- One half of a drone's slide-in battery case; a matching half closes it. 50,000 a year.
- Datum: tail end of the pack, centre of its height, on the plane between the halves. Length runs to the nose.
- It slides in a tunnel 13.0 mm wide and 33.7 mm high; the power plug stops it at 80 mm.
- Cell: 9 x 30 x 70 mm, from 1.9 to 71.9 mm, with 1 mm foam at both ends and 1.2 mm foam on both flat sides, to be squeezed by about 30 %.
- Three leads, up to 1.6 mm thick, run from the cell's nose end to the board's back. Their centres lie 4.6 to 11.4 mm above centre and up to 2.6 mm from the plane between the halves.
- Circuit board: 10 x 30.5 x 0.8 mm, upright across the pack, front face at 74.6 mm. Its power socket, 7 x 9.6 mm, faces the nose, 8.9 mm above centre. A micro-USB port opens through this half's side, 10 mm below centre. A charging lamp faces the nose, 2 mm above centre.
- The power plug pushes on the board at each insertion.
- Tail cap: 18.6 x 35 mm, with four 1.2 mm pegs at ±7.55, ±14.8 mm.

The tunnel allows little, so I make the pack 12.8 mm wide and 33.4 mm high with 1.1 mm walls. This half is an ABS tray 6.4 mm deep, moulded without slides. ABS also welds well, which suits a case that nobody should open. Between two flat rims, though, ultrasonic vibration would spread over the full 1.1 mm of wall and melt it only in patches. So a ridge 0.3 mm high with a 90° point runs along the middle of this rim and melts first; the other half's rim is flat. The ridge is left out at the corners and at the openings for socket and lamp. Its section of 0.09 mm² spreads over the wall to a film of about 0.08 mm, for which the tunnel's 0.2 mm of play has room.

The cell needs firm ends. At the tail a full wall, 1.2 mm thick, widens into a flange that matches the cap and has notches for its pegs. At the nose a bulkhead starts at 72.6 mm. Each leaves 0.7 mm for the foam, which is the squeeze asked for.

The bulkhead is 1.2 mm thick and ends at the board's back, so with ledges above and below it takes the plug's push. Small ribs in front complete a groove, and the board needs no screws.

The openings for socket and lamp lie on the parting plane, half in each part, so the mould forms them directly. The USB window, 8.4 x 3.4 mm, goes through the side wall in the mould's direction. A 1.2 mm peg hole near the nose lines up the other half.

The model, in CadQuery:

```python
"""Battery case."""

import math
import cadquery as cq

DRAFT = 1.0
RIB_DRAFT = 0.6
PACK_L = 80
PACK_W = 12.8
PACK_H = 33.4
PACK_WALL = 1.1
PACK_R = 2.2
PACK_TAIL_T = 1.2
CASE_PEG = (-1, PACK_L - 1.8)  # it locates the lid's nose end, as the cap does its tail
PACK_CAP_W = 18.6
PACK_CAP_H = 35
PACK_CAP_R = 2
PACK_PEGS, PACK_PEG_D = [(sx * 7.55, sy * 14.8) for sx in (-1, 1) for sy in (-1, 1)], 1.2
CELL_FRONT = 8.1
END_PAD_GAP = 0.7
PACK_BOARD, PACK_BOARD_DEPTH = (10, 30.5, 0.8), 5.4
BULKHEAD, LEDGE_X, BOARD_RIBS = (-5.5, 3.6), 3.9, (-4.9, 5.4, 12.4)  # behind the board, and before it
SOCKET = (7, 9.6)
SOCKET_UP = 8.9
USB_UP = -10
CHARGE_LAMP_UP = 2
WELD_RIDGE_H = 0.3


def spread(height, taper):
    """How far a drafted face leans out over a height."""
    return abs(height) * math.tan(math.radians(taper))


def oblong(x0, x1, y0, y1, z0, z1, taper=RIB_DRAFT, r=0):
    """A block from z0 to z1, where it is smaller by its draft; r rounds its corners at z0."""
    if taper < 0:  # drawn from its larger end
        grow = spread(z1 - z0, -taper)
        return oblong(x0 - grow, x1 + grow, y0 - grow, y1 + grow, z1, z0, -taper, r + grow if r else 0)
    plane = cq.Plane(((x0 + x1) / 2, (y0 + y1) / 2, z0), (1, 0, 0), (0, 0, z1 - z0))
    if r:
        sketch = cq.Sketch().rect(x1 - x0, y1 - y0).vertices().fillet(r)
        return cq.Workplane(plane).placeSketch(sketch).extrude(abs(z1 - z0), taper=taper)
    return cq.Workplane(plane).rect(x1 - x0, y1 - y0).extrude(abs(z1 - z0), taper=taper)


def centred(w, h, x, y, z0, z1, taper=RIB_DRAFT, r=0):
    return oblong(x - w / 2, x + w / 2, y - h / 2, y + h / 2, z0, z1, taper, r)


def case_body(inset):
    """The outside of this half as it lies in its mould, or a body so far inside it: x is up in the pack, y runs from its tail to its nose, z from the plane between the halves out to the side."""
    half = PACK_H / 2 - inset
    body = oblong(-half, half, inset * PACK_TAIL_T / PACK_WALL, PACK_L - inset, 0, PACK_W / 2 - inset)
    body = body.faces(">Z").edges("<X or >X").fillet(PACK_R - inset)
    if not inset:
        body = body.faces(">Y").edges("not <Z").chamfer(0.5)
    return body


def nose_windows():
    """For the power socket and the charging lamp; each half of the case has half of them."""
    socket = centred(SOCKET[1] + 0.3, PACK_WALL + 1.4, SOCKET_UP, PACK_L, 0, (SOCKET[0] + 0.3) / 2)
    lamp = centred(1.4, PACK_WALL + 1.4, CHARGE_LAMP_UP, PACK_L, 0, 1.4 / 2)
    return socket.union(lamp)


def case_half():
    """What case and lid share. The cell lies between the tail wall and the bulkhead; the board stands in a groove, with ledges behind its power socket."""
    floor, half, edge = PACK_W / 2 - PACK_WALL + 0.2, PACK_H / 2 - PACK_WALL / 2, PACK_BOARD[0] / 2 + 0.05
    face = PACK_L - PACK_BOARD_DEPTH
    bulkhead, back = PACK_L - CELL_FRONT + END_PAD_GAP, face - PACK_BOARD[2]

    inside = oblong(*BULKHEAD, bulkhead, back, floor, 0)
    for y0, y1 in ((BULKHEAD[1] - 1, half), (-half, 1.3 - PACK_BOARD[1] / 2)):
        inside = inside.union(oblong(y0, y1, bulkhead, back, floor, LEDGE_X))
    for y in BOARD_RIBS:
        inside = inside.union(oblong(y - 0.7, y + 0.7, back - 0.5, face + 0.5, floor, edge, taper=0))
        inside = inside.union(oblong(y - 0.7, y + 0.7, face + 0.03, PACK_L, floor, LEDGE_X, taper=6))
    boss_d = PACK_PEG_D + 2.1 + 2 * spread(floor, RIB_DRAFT)  # at the floor
    boss = (
        cq.Workplane(cq.Plane((CASE_PEG[0], (CASE_PEG[1] + PACK_L) / 2, floor), (1, 0, 0), (0, 0, -1)))
        .slot2D(PACK_L - CASE_PEG[1] + boss_d, boss_d, 90)
        .extrude(floor, taper=RIB_DRAFT)
    )
    inside = inside.union(boss).intersect(case_body(PACK_WALL / 2))

    case = (
        oblong(-PACK_CAP_H / 2, PACK_CAP_H / 2, 0, PACK_TAIL_T, 0, PACK_CAP_W / 2)
        .faces(">Z").edges("<X or >X").fillet(PACK_CAP_R)
        .union(case_body(0))
        .cut(case_body(PACK_WALL))
        .cut(nose_windows())
        .union(inside)
    )
    for x, y in PACK_PEGS[2:]:  # notches for the cap's pegs
        case = case.cut(centred(PACK_PEG_D, 2 * PACK_TAIL_T + 1, y, 0, x - PACK_PEG_D / 2, PACK_CAP_W, -RIB_DRAFT))
    return case


case = case_half()
peg_r, peg_depth = (PACK_PEG_D + 0.06) / 2, PACK_W / 2 - PACK_WALL
peg_hole = cq.Solid.makeCone(peg_r, peg_r - spread(peg_depth, RIB_DRAFT), peg_depth, cq.Vector(*CASE_PEG, 0), cq.Vector(0, 0, 1))
case = case.cut(cq.Workplane(obj=peg_hole))
# window for a micro-USB B plug
case = case.cut(centred(8.4, 3.4, USB_UP, PACK_L - PACK_BOARD_DEPTH + 1.2, PACK_W / 2 - PACK_WALL - 0.1, PACK_W, -DRAFT, 0.6))
# ridge that melts in the ultrasonic weld, clear of the corners and the nose's openings; the lid's rim is flat
rim, nose, tail, socket = (PACK_H - PACK_WALL) / 2, PACK_L - PACK_WALL / 2, PACK_TAIL_T / 2, SOCKET[1] / 2 + 0.45
runs = [((-17, tail), (17, tail)), ((-rim, 1.3), (-rim, PACK_L - 1)), ((rim, 1.3), (rim, PACK_L - 1))]
runs += [((-15.5, nose), (CHARGE_LAMP_UP - 1, nose)), ((CHARGE_LAMP_UP + 1, nose), (SOCKET_UP - socket, nose)), ((SOCKET_UP + socket, nose), (15.5, nose))]
for a, b in runs:  # the section is rooted 0.2 deep in the wall
    across_run = cq.Plane((*a, 0), (0, 0, 1), (b[0] - a[0], b[1] - a[1], 0))
    ridge = (
        cq.Workplane(across_run)
        .polyline([(-WELD_RIDGE_H, 0), (0.2, -WELD_RIDGE_H - 0.2), (0.2, WELD_RIDGE_H + 0.2)])
        .close()
        .extrude(math.dist(a, b))
    )
    case = case.union(ridge)

result = case
```
